The driven end of a ball-screw axis needs a block that holds two angular contact bearings (40 mm outside, 24 wide together, 4 to 28 in from the end face) against 3.8 kN of thrust either way, with a 32 x 4 shaft seal behind them. From the base's seat, middle plane and end face: the axis is 31 up; the seat has M6 threads at ±57, 8 and 34 in, and 6 mm pins at ±74, 21 in, 6 high; the end face takes a bearing retainer with four M5 screws on a 51 circle at 45°, and a motor plate with M6 screws at ±40, 11 and 51 up; M8 buffer studs at ±46, 50 up, push outward with 6.6 kN together; a strip clamp 82 up and side covers with their underside 77.5 up take M4 screws 9 in, at ±66.5 and ±87.5. The covers' edges leave ±73.5 free, the base's rail shoulders ±81.5 at the seat, and its ledges ±97 higher up; a 24 mm sleeve on the screw turns in the seal. In the middle, 59 up, a strip tensioner 12 wide and 18 long slides lengthwise; 400 a year.

Thrust toward the body goes into a shoulder. The 40 mm bearing bore ends 28 mm in, where a 32 mm seal bore begins. Less the lead-in, about 400 mm² of ring is left, which sees 3,800 / 400 = 9.5 MPa. Thrust the other way goes through the retainer into four M5 threads, 13 mm deep.

I mill the block from 6061 plate, 42 mm thick, because bore, shoulder and seat must agree. The buffers' 6.6 kN at 50 mm height pulls 4.6 kN on each of the inner two M6 screws, which pass down from the top with sunk heads. One pin gets a round hole and the other a slot.

The tensioner slides in a pocket 13 mm wide, open at the top and at the end face and reaching 30 mm in. Its floor leaves 8 mm of metal above the bearing bore.

CAD program (CadQuery, mm):

```python
"""Fixed housing. Takes the thrust of the screw, and holds the shaft seal and the strip tensioner (the draw block).

x runs from the end face into the body, y from the middle plane; the seat lies at z = 30, so heights above it are z - 30.
"""

from math import radians, tan
import cadquery as cq

HEIGHT = 112
SEAT_Z = 30
POCKET_R = 5.5
COVER_T = 4.5
OPENING = 73.5
END_SCREW_X, END_SCREW_Y = 9, 87.5
CLAMP_SCREW_Y = 66.5
NECK_R = 6.5
TAB_W = 12
DRAW_FLOOR_Z = 89
DRAW_PLAY = 0.5
DRAW_POCKET_L = 30
SCREW_Z = 61
BEARING_D = 40
SEAL_D = 32
SEAL_SEAT = 5
FIXED_BORE = 28
HOUSING_T = 42
HOUSING_FOOT_Y, HOUSING_FOOT_Z, HOUSING_WAIST_Y, HOUSING_BEAM_Y, HOUSING_BEAM_Z = 80, 45, 69, 96, 93
HOUSING_SCREW_Y, HOUSING_DOWEL_Y, HOUSING_SCREW_INSET, HOUSING_SCREW_SINK = 57, 74, 8, 6.5
PAIR_DEPTH = 28
RETAINER_CIRCLE = 51
BUFFER_Y = 46
BUFFER_Z = 80
STUD_D = 8
STUD_L = 14
LEAD_IN = 0.5
DOWEL_D, DOWEL_L, DOWEL_SEAT, DOWEL_FLOAT = 6, 16, 10, 0.5
DOWEL_DEPTH = DOWEL_L - DOWEL_SEAT + 1
PLATE_SCREW_Y = 40
PLATE_SCREW_Z = 20
PITCHES = {3: 0.5, 4: 0.7, 5: 0.8, 6: 1, 8: 1.25}


def blind_holes(places, d, depth, core, drilled):
    """Cutters for blind holes with a drill point, going down from the places on a workplane."""
    r, core_r = d / 2, core / 2
    cutter = (
        cq.Workplane("XZ")
        .polyline([
            (0, 0), (r, 0), (r, -depth), (core_r, -depth), (core_r, -drilled),
            (0, -drilled - core_r / tan(radians(59)))])
        .close()
        .revolve()
        .val()
    )
    return places.eachpoint(lambda loc: cutter.moved(loc), useLocalCoordinates=True)


def reamed(places, d, depth):
    return blind_holes(places, d, depth, round(d - 0.2, 1), depth + 1)


def tapped(places, d, depth):
    """Threads are plain, at the major diameter."""
    pitch = PITCHES[d]
    return blind_holes(places, d, depth, round(d - pitch + 0.01, 1), depth + 1.6 * pitch)


HOUSING_CROWN_Y = OPENING - 0.5
HALF_OUTLINE = [
    (HOUSING_FOOT_Y, SEAT_Z), (HOUSING_FOOT_Y, HOUSING_FOOT_Z), (HOUSING_WAIST_Y, HOUSING_FOOT_Z),
    (HOUSING_WAIST_Y, HOUSING_BEAM_Z), (HOUSING_BEAM_Y, HOUSING_BEAM_Z),
    # steps for the side covers
    (HOUSING_BEAM_Y, HEIGHT - COVER_T), (HOUSING_CROWN_Y, HEIGHT - COVER_T), (HOUSING_CROWN_Y, HEIGHT)]
HOUSING_OUTLINE = HALF_OUTLINE + [(-y, z) for y, z in reversed(HALF_OUTLINE)]

housing = cq.Workplane("YZ").polyline(HOUSING_OUTLINE).close().extrude(HOUSING_T)
housing = (
    housing.edges("|X")
    .filter(lambda e: abs(abs(e.Center().y) - HOUSING_WAIST_Y) < 0.01)
    .fillet(NECK_R)
)
housing = (
    housing.edges("|X")
    .filter(lambda e: abs(e.Center().y) > HOUSING_FOOT_Y - 0.01 and e.Center().z < HOUSING_BEAM_Z + 0.01)
    .fillet(1)
)

# The second dowel of a pair only clocks the piece: it floats along y
dowel_slot = (
    cq.Workplane("XY", origin=(HOUSING_T / 2, -HOUSING_DOWEL_Y, SEAT_Z))
    .slot2D(DOWEL_D + 2 * DOWEL_FLOAT, DOWEL_D, 90)
    .extrude(DOWEL_DEPTH)
)
dowel_place = cq.Workplane("YX", origin=(0, 0, SEAT_Z)).pushPoints([(HOUSING_DOWEL_Y, HOUSING_T / 2)])
housing = housing.cut(dowel_slot).cut(reamed(dowel_place, DOWEL_D, DOWEL_DEPTH))
housing = (
    housing.faces("<Z").edges()
    .filter(lambda e: abs(abs(e.Center().y) - HOUSING_DOWEL_Y) < DOWEL_D / 2 + DOWEL_FLOAT)
    .chamfer(LEAD_IN)
)

# bearings, shaft seal and screw
SEAL_END = PAIR_DEPTH + SEAL_SEAT
bore = (
    cq.Workplane("XY", origin=(0, 0, SCREW_Z))
    .polyline([
        (0, 0), (0, BEARING_D / 2 + LEAD_IN), (LEAD_IN, BEARING_D / 2), (PAIR_DEPTH, BEARING_D / 2),
        (PAIR_DEPTH, SEAL_D / 2 + LEAD_IN), (PAIR_DEPTH + LEAD_IN, SEAL_D / 2), (SEAL_END, SEAL_D / 2),
        (SEAL_END, FIXED_BORE / 2), (HOUSING_T, FIXED_BORE / 2), (HOUSING_T, 0)])
    .close()
    .revolve(360, (0, 0, 0), (1, 0, 0))
)
draw_pocket = (
    cq.Workplane("XY", origin=(0, 0, DRAW_FLOOR_Z))
    .box(DRAW_POCKET_L, TAB_W + 2 * DRAW_PLAY, HEIGHT - DRAW_FLOOR_Z, centered=(False, True, False))
    .edges("|Z and >X")
    .fillet(POCKET_R)
)
housing = housing.cut(bore).cut(draw_pocket)

# screws to the base
housing = (
    housing.copyWorkplane(cq.Workplane("XY", origin=(HOUSING_T / 2, 0, HEIGHT)))
    .rarray(HOUSING_T - 2 * HOUSING_SCREW_INSET, 2 * HOUSING_SCREW_Y, 2, 2)
    .cboreHole(6.6, 11, HOUSING_SCREW_SINK)
)

clamp_screws = cq.Workplane("XY", origin=(END_SCREW_X, 0, HEIGHT)).pushPoints([(0, -CLAMP_SCREW_Y), (0, CLAMP_SCREW_Y)])
cover_screws = cq.Workplane("XY", origin=(END_SCREW_X, 0, HEIGHT - COVER_T)).pushPoints([(0, -END_SCREW_Y), (0, END_SCREW_Y)])
buffers = cq.Workplane("YZ", origin=(HOUSING_T, 0, BUFFER_Z)).pushPoints([(-BUFFER_Y, 0), (BUFFER_Y, 0)])
plate_screws = cq.Workplane("ZY", origin=(0, 0, SCREW_Z)).rarray(2 * PLATE_SCREW_Z, 2 * PLATE_SCREW_Y, 2, 2)
retainer_screws = cq.Workplane("ZY", origin=(0, 0, SCREW_Z)).polarArray(RETAINER_CIRCLE / 2, 45, 360, 4)

housing = (
    housing.cut(tapped(clamp_screws, 4, 10))
    .cut(tapped(cover_screws, 4, 9))
    .cut(tapped(buffers, STUD_D, STUD_L + 2))
    .cut(tapped(plate_screws, 6, 13.5))
    .cut(tapped(retainer_screws, 5, 13))
)

result = housing
```
